The part is the standing gear of a wobbling reducer, and it also carries the output shaft's two bearings. Datum: the reducer's apex on the axis, z forward.

From behind, a bronze gear with 80 vee teeth of 60°, domed by 13° and tilted by 3°, rolls on it out to radius 5.1 mm. It must gain one tooth a turn. Torque is 0.053 N m.

Bearings: 8 × 2 mm from z 0.5, already fixed on the shaft, and 9 × 2.5 mm that ends at z 6.6 and carries 155 N.

Outside is a 12 mm bore with a stop at z 6.6, a 3.2 mm slot beyond it at 0°, and M1.2 screws at z 4.1 (90, 270°). In front, a cam 10.3 mm across turns on the axis, from z 6.8 on. A housing with a 10.6 mm bore comes from behind to z 2.7. It has a lug 1.97 mm wide and 0.7 mm high at 0°, and M1.2 screws at z 1 (0, 180°). We make 80 a year.

To gain one tooth a turn on a gear of 80, this one has 81. Its face is hollow by 13 − 3 = 10°, and all roots run to the apex. The tooth load is small, 53 / 4.7 = 11 N. But the part also holds threads and a bearing under 155 N, so I take 42CrMo4, turned and bored from both ends, with milled teeth.

The front bearing is pressed in. The rear one comes with the shaft, so its seat is 8.006 mm and it slides. A 1.6 mm web with a 7 mm hole stands between them.

Two outer diameters centre the gears: 11.994 mm in the 12 mm bore and 10.594 mm in the housing. Both have only 0.006 mm of play; in the housing, this keeps the teeth on one apex. A 3.17 mm lug on the front edge enters the slot and sets the angle, and a 2 mm keyway takes the housing's lug. Four M1.2 threads hold both neighbours.

The model, in build123d:

```python
"""Fixed gear. Its origin is the apex, with z forward; the teeth face backward."""

import math
from collections import namedtuple
from build123d import *

HINGE_Z = 40.3
SLIP = 0.03  # of what is only put together
CLOSE = 0.006  # each made to suit its mate: of what centres the gears, and of the sliding ring of each ball bearing
GRIP = 0.0007  # of the other ring, as a share of its diameter: this takes at most 0.004 of the 0.005 to 0.01 of radial play
LEAD_IN, LEAD_STEP, EDGE = 0.3, 0.15, 0.1  # a lead-in is 45 degrees, or rises by the step where the wall is thin
MINI_D = 1.2
TUBE_D, TUBE_BORE = 13, 12
DRIVE_SCREW_Z, DRIVE_SCREW_ANGLES = 33.8, (90, 270)
CAM_ROOM_D = 10.6
TONGUE_SLOT_W = 3.2
Bearing = namedtuple("Bearing", "bore d w inner outer")
CAM_BEARING = Bearing(4, 9, 2.5, 5.2, 7.5)  # 618/4: 155 of 225 N
HUB_BEARING = Bearing(5, 8, 2, 5.8, 7.2)  # MR85: 80 of 120 N
SHIM_T = 0.2
CAM_BACK = -3.8
APEX_Z = 29.7
FIXED_TEETH = 81
PITCH_CONE = 10
TOOTH_ANGLE, TOOTH_TIP = 60, 0.72  # the tip, as a share of a full vee's height over the pitch cone
OUTER_THIN = 0.005
GEAR_D = 10.2
DRIVE_FRONT = HINGE_Z + CAM_BACK - SHIM_T
FRONT, FRONT_TAPER, TAPER_ANGLE = DRIVE_FRONT - APEX_Z, 0.6, 15
CAM_BEARING_UP, HUB_BEARING_UP, WEB_BORE = FRONT - CAM_BEARING.w, 0.5, 7
SPIGOT_D, SPIGOT_FROM, SPIGOT_TO = 10.6, -0.5, 2.7
LUG_H, LUG_W = 0.7, 2  # one lug clocks the drive in the tube, another the housing on the fixed gear
KEYWAY_FLOOR, KEYWAY_R = 5.15, 0.8
GEAR_SCREW_UP = 1
GEAR_SCREW_ANGLES = (0, 180)
ON_Z = (Align.CENTER, Align.CENTER, Align.MIN)


def grip(d):
    """The interference of a bearing's pressed ring."""
    return round(d * GRIP, 3)


def radial(radius, z, angles):
    """Places round the z axis whose own z points outward."""
    return [Rot(0, 0, angle) * Pos(radius, 0, z) * Rot(0, 90, 0) for angle in angles]


def section(*points):
    """A half section, as (radius, z) corners, for revolving about z."""
    with BuildSketch(Plane.XZ, mode=Mode.PRIVATE) as sketch:
        Polygon(*points, align=None)
    return sketch.sketch


Crown = namedtuple("Crown", "teeth root tip flank")


def crown(teeth, cone, thin):
    """A ring of vee teeth that point up: how far its roots and tips fall for each mm of radius, and how far a flank leans."""
    pitch, vee = math.tan(math.radians(cone)), math.tan(math.radians(TOOTH_ANGLE / 2))
    flank = vee / math.sqrt(1 - (vee * pitch) ** 2)
    height = math.pi / (2 * teeth * flank)
    return Crown(teeth, pitch + height * (1 + thin), pitch - height * TOOTH_TIP, flank)


FIXED_CROWN = crown(FIXED_TEETH, -PITCH_CONE, OUTER_THIN)


def tooth_gap(teeth, inner, outer, up=1):
    """One vee gap along x, between two radii; its root runs toward the apex."""
    ends = []
    for x in (inner, outer):
        root, top = -x * teeth.root, 0.01 - x * teeth.tip
        half = (top - root) * teeth.flank
        ends.append(Wire.make_polygon([(x, 0, up * root), (x, half, up * top), (x, -half, up * top)]))
    return Solid.make_loft(ends, ruled=True)


def rim_round_lug(width, foot):
    """What is cut off a rim to leave one lug at 0 degrees, on +x, with a lead-in at both edges."""
    with BuildPart(mode=Mode.PRIVATE) as rim:
        with Locations((0, 0, foot)):
            Cylinder(TUBE_D / 2, LUG_H, align=ON_Z)
        with BuildSketch(Plane.YZ) as lug:
            with Locations((0, foot)):
                Rectangle(width - SLIP, LUG_H, align=(Align.CENTER, Align.MIN))
            chamfer(lug.vertices().group_by(Axis.Y)[-1], LEAD_IN)
        extrude(amount=TUBE_D, mode=Mode.SUBTRACT)
    return rim.part


def taper(length):
    return length * math.tan(math.radians(TAPER_ANGLE))


rim, spigot, outside = GEAR_D / 2, (SPIGOT_D - CLOSE) / 2, (TUBE_BORE - CLOSE) / 2
aft, fore, web, tip = (HUB_BEARING.d + CLOSE) / 2, (CAM_BEARING.d - grip(CAM_BEARING.d)) / 2, HUB_BEARING_UP + HUB_BEARING.w, FIXED_CROWN.tip
with BuildPart() as gear:
    revolve(section((aft + LEAD_IN, (aft + LEAD_IN) * tip), (rim, rim * tip), (rim, SPIGOT_FROM), (spigot, SPIGOT_FROM + LEAD_IN), (spigot, SPIGOT_TO), (outside, SPIGOT_TO),
                    (outside, FRONT - FRONT_TAPER), (outside - taper(FRONT_TAPER + LUG_H), FRONT + LUG_H), (CAM_ROOM_D / 2, FRONT + LUG_H), (CAM_ROOM_D / 2, FRONT),
                    (fore + LEAD_STEP, FRONT), (fore, FRONT - LEAD_IN), (fore, CAM_BEARING_UP), (WEB_BORE / 2, CAM_BEARING_UP), (WEB_BORE / 2, web), (aft, web),
                    (aft, (aft + LEAD_IN) * tip + LEAD_IN)), Axis.Z)
    add(rim_round_lug(TONGUE_SLOT_W, FRONT), mode=Mode.SUBTRACT)
    with BuildSketch(Plane.YZ.offset(KEYWAY_FLOOR)):
        with Locations((0, SPIGOT_TO - KEYWAY_R)):
            RectangleRounded(LUG_W, LUG_H + 2 * KEYWAY_R, KEYWAY_R, align=(Align.CENTER, Align.MIN))
    extrude(amount=TUBE_D, mode=Mode.SUBTRACT)
    with Locations(*radial(outside, GEAR_SCREW_UP, GEAR_SCREW_ANGLES), *radial(outside, DRIVE_SCREW_Z - APEX_Z, DRIVE_SCREW_ANGLES)):
        Hole(MINI_D / 2, outside / 2)
    with PolarLocations(0, FIXED_TEETH):
        add(tooth_gap(FIXED_CROWN, aft - EDGE, rim + EDGE, up=-1), mode=Mode.SUBTRACT)

result = gear.part
```
